In a push-in tube fitting, an O-ring under 10 bar has to be kept from creeping out along the tube toward the gripping fingers; 50,000 fittings a year each need one part to do this. It lies on the body's flat end face, 8.86 mm across with a 6.55 mm opening, and is clamped there by the ledge of a sleeve whose bore steps from 8.9 to 8.25 mm. Tube of 3.9 to 4.1 mm passes through it, the O-ring pushes on it with 17 N between 4 and 6.15 mm across, and the fingers come within 0.5 mm of the body's end face, in air, water and chlorinated cleaners.

A flat ring is enough, so it is pierced and blanked from 316 strip, then tumbled so that no burr cuts the tube or the O-ring.

The fingers leave 0.5 mm; at 0.4 mm thick the ring stays 0.1 mm clear of them. Its 8.8 mm outside drops into the 8.9 mm bore and rests 0.275 mm a side on the ledge. The 4.25 mm bore passes the largest tube with 0.075 mm a side and leaves 0.175 mm a side on the smallest when centred, a narrow gap for the rubber.

The O-ring's push acts about 1.6 mm inside the ledge: 17 × 1.6 / 2π = 4.3 Nmm of ring bending. That gives 6 × 4.3 / (0.4² × 2.125 × ln(8.8/4.25)) = about 100 MPa, which even soft 316 bears.

The model, in build123d:

```python
"""Thrust ring."""

from build123d import *

TUBE_D = 4
RING_D, RING_BORE_D, RING_T = 8.8, TUBE_D + 0.25, 0.4  # clamped between body and sleeve
d = RING_D
bore_d = RING_BORE_D
thickness = RING_T

with BuildPart() as ring:
    with BuildSketch():
        Circle(d / 2)
        Circle(bore_d / 2, mode=Mode.SUBTRACT)
    extrude(amount=thickness)

result = ring.part
```
